- Upright pin in a drone's arm latch. The same pin serves as the lever's pivot and as its catch.
- The lever is 15 mm high, with 4 mm reamed bores through two walls of 2.5 mm and a 10 mm channel between them.
- In the channel the pin carries either a bracket ear 9.7 mm high or a nose 5 mm high, both centred.
- Load: 190 N sideways at full thrust.
- The lever swings 10 degrees at each folding.
- The pin must not fall out or work loose under vibration, yet must come out with hand tools.
- Rain, and road salt in winter.
- Needed: 2,400 a year.

With 190 N on the 5 mm nose, the pin is a short beam held in two thin walls. At its middle the moment is 95 x (6.25 - 1.25) = 475 N mm. On a 3.96 mm shank with a 2 mm hole that is about 84 MPa, well under the 230 or so at which 303 yields. This steel also turns freely, but salt can pit it, so the latch must be rinsed after winter jobs.

The pin is turned from hexagon bar, so its head, 5.5 mm across flats and 1.5 mm high, costs no milling and gives a spanner a hold. It goes in from below. The shank is 15 mm long, as high as the lever, and its upper end is tapped M2.5 for a flanged screw that seats on the pin. Tightening alone does not keep so short a screw in place under vibration, so it is set with a plastic-safe threadlocker, which a hex key can still break loose. The 0.04 mm of play in the bore lets it slide in by hand, helped by a 0.3 mm chamfer.

The part in CadQuery (millimetres):

```python
"""Lever pin."""

import math
import cadquery as cq

PIN_HOLE, PIN_PLAY, PIN_TAP, PIN_THREAD, PIN_LEAD, PIN_HEAD = 4, 0.04, 2.5, (6, 7.5), 0.3, (5.5, 1.5)  # M2.5: tapped, drilled; each screw seats on its pin's end at 0.5 N m; the lever pins' hexagon heads lie underneath
PIN_D = PIN_HOLE - PIN_PLAY
LEVER_H = 15
PITCH = {2.5: 0.45, 3: 0.5}


def drilled(d, depth, point=140):
    """A blind hole below z = 0 that ends in the drill's point."""
    tip = d / 2 * math.tan(math.radians(90 - point / 2))
    return (
        cq.Workplane("XZ")
        .polyline([(0, 0), (d / 2, 0), (d / 2, -depth), (0, -depth - tip)])
        .close()
        .revolve(360, (0, 0), (0, 1))
    )


def tapped(d, thread, depth, point=140):
    return drilled(d - PITCH[d], depth, point).union(cq.Workplane("XY").circle(d / 2).extrude(-thread))


def tapped_pin(foot, shoulder, top):
    """A pin that goes in from below, on a foot, with a thread in its upper end."""
    return (
        cq.Workplane("XY", origin=(0, 0, shoulder))
        .circle(PIN_D / 2)
        .extrude(top - shoulder)
        .faces(">Z")
        .edges()
        .chamfer(PIN_LEAD)
        .union(foot)
        .cut(tapped(PIN_TAP, *PIN_THREAD, 118).translate((0, 0, top)))
    )


head = (
    cq.Workplane("XY", origin=(0, 0, -LEVER_H / 2))
    .polygon(6, PIN_HEAD[0] / math.cos(math.radians(30)))
    .extrude(-PIN_HEAD[1])
)

result = tapped_pin(head, -LEVER_H / 2, LEVER_H / 2)
```
